Line and neutral each leave a C14 mains plug through one of these pins. Datum: the pin's axis, with z from the plug's mouth to the cord.

- Blade 2 x 4 mm, projecting 12 mm from the recess's floor at z = 17. It must find the outlet's contact easily.
- Insulating carrier: a slot of 2.1 x 4.1 mm from z = 17 to 19.5, then a round seat of 4.96 mm to z = 22.2. The carrier is pushed on from the front, must grip the pin and must stop it from being pulled forward.
- Unplugging pulls with about 17 N.
- Behind the seat, a barrier stands 2.7 mm to one side of the axis.
- Wire: 1.31 mm² of copper strands, 1.5 mm across when loose. Its insulation starts at z = 28 and the last 4 mm are bare.
- 13 A continuous at up to 70 °C.
- 1,000,000 a year.

A solid pin in C260 brass can be cold headed in one piece at this volume, with blade, collar and wire barrel in line and no undercut. Nickel plating protects it from wear. The blade's 7.9 mm² carries 13 A at 1.6 A/mm².

The tip tapers from 2 x 4 mm to 1 x 3 mm over the last 0.8 mm, to lead it into the outlet's contact. The 5 mm collar is 0.04 mm larger than its seat, so it grips, and its front face stops on the seat's end.

The barrel is 2.9 mm across, which clears the barrier by 1.25 mm. Its 1.75 mm bore takes the loose strands through a small funnel. It ends at z = 24, so a wire bared for 4 mm bottoms just as its insulation reaches z = 28. Over 2.3 mm the barrel is squeezed to a 1.17 mm bore. That leaves π/4 x 1.17² = 1.08 mm² for the strands, 18% less than they started with.

The model, in FreeCAD:

```python
"""Power pin."""

import FreeCAD as App
import Part
from FreeCAD import Vector

PIN_T, PIN_W = 2, 4
RECESS_L = 17
POWER_REACH = 12
PIN_R, TIP_L, TIP_BEVEL, BLANK_TIP_L = 0.3, 0.8, 0.5, 0.5  # the square end grows as it is coined
COLLAR_D, COLLAR_Z = 5, (19.5, 22.2)
BARREL_D, BARREL_Z, BORE_D, FUNNEL = 2.9, (24, 27.8), 1.75, 0.3
SQUEEZE_Z = (24.6, 26.9)
CRIMPED_D = 1.17  # each crimp squeezes the 1.31 mm2 of strands, 1.5 across when loose, by 18% to 1.08 mm2
reach = POWER_REACH
crimped = True

tip, (start, end) = RECESS_L - reach, BARREL_Z
wall = BARREL_D ** 2 - BORE_D ** 2


def rounded_rect(thickness, width, z):
    x, y = thickness / 2 - PIN_R, width / 2 - PIN_R
    corners = [(x, y), (-x, y), (-x, -y), (x, -y)]
    arcs = [
        Part.makeCircle(PIN_R, Vector(cx, cy, z), Vector(0, 0, 1), 90 * i, 90 * (i + 1))
        for i, (cx, cy) in enumerate(corners)
    ]
    edges = []
    for arc, following in zip(arcs, arcs[1:] + arcs[:1]):
        side = Part.makeLine(
            arc.valueAt(arc.LastParameter), following.valueAt(following.FirstParameter)
        )
        edges += [arc, side]
    return Part.Wire(edges)


blade = rounded_rect(PIN_T, PIN_W, tip + TIP_L)
pin = Part.Face(blade).extrude(Vector(0, 0, COLLAR_Z[0] - tip - TIP_L))
if crimped:  # the coined point
    point = rounded_rect(PIN_T - 2 * TIP_BEVEL, PIN_W - 2 * TIP_BEVEL, tip)
    end_piece = Part.makeLoft([point, blade], True)
else:
    end_piece = Part.Face(blade).extrude(Vector(0, 0, -BLANK_TIP_L))

outer = [(BARREL_D / 2, start), (BARREL_D / 2, end)]
inner = [(BORE_D / 2 + FUNNEL, end), (BORE_D / 2, end - FUNNEL), (BORE_D / 2, start)]
if crimped:  # the barrel's middle is squeezed down on the conductor
    outer[1:1] = [((wall + CRIMPED_D ** 2) ** 0.5 / 2, z) for z in SQUEEZE_Z]
    inner[2:2] = [(CRIMPED_D / 2, z) for z in SQUEEZE_Z[::-1]]
profile = [
    (0, COLLAR_Z[0]),
    *((COLLAR_D / 2, z) for z in COLLAR_Z),
    (BARREL_D / 2, COLLAR_Z[1]),
    *outer,
    *inner,
    (0, start),
    (0, COLLAR_Z[0]),
]
outline = Part.makePolygon([Vector(r, 0, z) for r, z in profile])
barrel = Part.Face(outline).revolve(Vector(0, 0, 0), Vector(0, 0, 1), 360)

result = pin.multiFuse([end_piece, barrel]).removeSplitter()
Part.show(result)
```
